- Large gear of the pair that turns a robot's wrist about its forearm. It drives a reducer's hollow input tube.
- Datum: the tube's end face, measured toward the motor. The tube is 80 mm outside, with six M5 threads, 12 mm deep, on a 66 mm circle.
- Pinion: module 1.5, 22 teeth, 20° pressure angle, 72 mm centre distance.
- A fixed cable tube, 40 mm outside, runs through the middle. A bearing of 40 × 52 × 7 mm on it, from 9 to 16 mm, steadies the gear.
- Free length: from −4 to 18 mm. The greased room is 204 mm across.
- Peak torque 48 N m in both directions, at about 1500 rpm.
- 200 a year.

Centre distance and pinion give the teeth: 2 × 72 / 1.5 − 22 = 74, so the gear is 114 mm over its tips. At 48 N m the tooth force is 865 N. On an 18 mm face that bends the teeth by about 865 / (18 × 1.5 × 0.43) = 75 MPa. The load is mild, but the wheel reverses constantly at speed, so 16MnCr5 is hobbed and case-hardened against wear.

The width runs from −2 to 16 mm, leaving 2 mm free at each end. A recess 80 mm across and 2 mm deep centres the wheel on the tube. At the other end a 52 mm seat takes the bearing's outer ring with a light press. Both seats are ground after hardening, so the teeth run true to them. Between them a 48 mm bore clears the fixed tube by 4 mm all round.

Six M5 screws go in from the motor's side, with their heads sunk 6 mm so nothing stands into the gap.

The part in CadQuery (millimetres):

```python
"""J4 wheel, which turns the wrist about the forearm. z = 0 is its end toward the motor, 16 from the tube's end face; z runs toward the reducer, against the brief's measure."""

import math
import cadquery as cq

BEARING_GRIP = 0.02  # comes off the seats of outer rings that are pressed in
LEAD = 0.8  # lead-in of bores and spigots
CLEAR = 5.5
SINK = 10  # counterbores of cap screws


def polar(radius, angle):
    return (radius * math.cos(math.radians(angle)), radius * math.sin(math.radians(angle)))


J4_REDUCER_INPUT = 80
J4_MODULE = 1.5
J4_TEETH = 74
J4_GEAR_W = 18
J4_BEARING = (40, 52, 7)
J4_GEAR_SCREWS = (66, 6)  # bolt circle, count

BACKLASH = 0.1
PRESSURE_ANGLE = 20
GEAR_PILOT = 2  # a wheel sits so deep on its reducer's input


def wheel_blank():
    """A bearing seat on one side, the pilot of the reducer's input on the other."""
    outer = J4_MODULE * (J4_TEETH + 2) / 2
    seat, seat_depth = (J4_BEARING[1] - BEARING_GRIP) / 2, J4_BEARING[2]
    way = (J4_BEARING[1] - (J4_BEARING[1] - J4_BEARING[0]) // 4 - 1) / 2
    pilot, pilot_z = J4_REDUCER_INPUT / 2, J4_GEAR_W - GEAR_PILOT
    pilot_lead = GEAR_PILOT / 4
    return (
        cq.Workplane("XZ")
        .polyline([
            (seat + LEAD, 0),
            (outer - LEAD, 0),
            (outer, LEAD),
            (outer, J4_GEAR_W - LEAD),
            (outer - LEAD, J4_GEAR_W),
            (pilot + pilot_lead, J4_GEAR_W),
            (pilot, J4_GEAR_W - pilot_lead),
            (pilot, pilot_z),
            (way + LEAD, pilot_z),
            (way, pilot_z - LEAD),
            (way, seat_depth + LEAD),
            (way + LEAD, seat_depth),
            (seat, seat_depth),
            (seat, LEAD),
        ])
        .close()
        .revolve(360, (0, 0, 0), (0, 1, 0))
    )


def tooth_gaps():
    """The involute gaps between the teeth; one lies on the x axis."""
    m, pitch_r, alpha = J4_MODULE, J4_MODULE * J4_TEETH / 2, math.radians(PRESSURE_ANGLE)
    base, root, tip = pitch_r * math.cos(alpha), pitch_r - 1.25 * m, pitch_r + 1.1 * m

    def flank(r):
        roll = math.acos(min(base / r, 1))
        return polar(r, math.degrees((math.pi * m / 2 + BACKLASH) / (2 * pitch_r) - math.tan(alpha) + alpha + math.tan(roll) - roll))

    low = max(base, root + 0.35 * m)
    side = [flank(low + (tip - low) * k / 5) for k in range(6)]
    other = [(x, -y) for x, y in reversed(side)]
    foot = (root, side[0][1] - 0.25 * m)
    foot_r = (side[0][0] - root) * 1.2
    gap = (
        cq.Workplane("XY")
        .moveTo(*foot)
        .radiusArc(side[0], foot_r)
        .spline(side[1:], includeCurrent=True)
        .lineTo(tip + m, 0)
        .lineTo(*other[0])
        .spline(other[1:], includeCurrent=True)
        .radiusArc((root, -foot[1]), foot_r)
        .close()
        .extrude(J4_GEAR_W)
        .val()
    )
    return cq.Compound.makeCompound(
        [gap.rotate(cq.Vector(0, 0, 0), cq.Vector(0, 0, 1), 360 * k / J4_TEETH) for k in range(J4_TEETH)]
    )


circle, count = J4_GEAR_SCREWS
wheel = (
    wheel_blank()
    .faces("<Z")
    .workplane(origin=(0, 0, 0))
    .polarArray(circle / 2, 180 / count, 360, count)
    .cboreHole(CLEAR, SINK, 6)
    .cut(tooth_gaps())
)

result = wheel
```
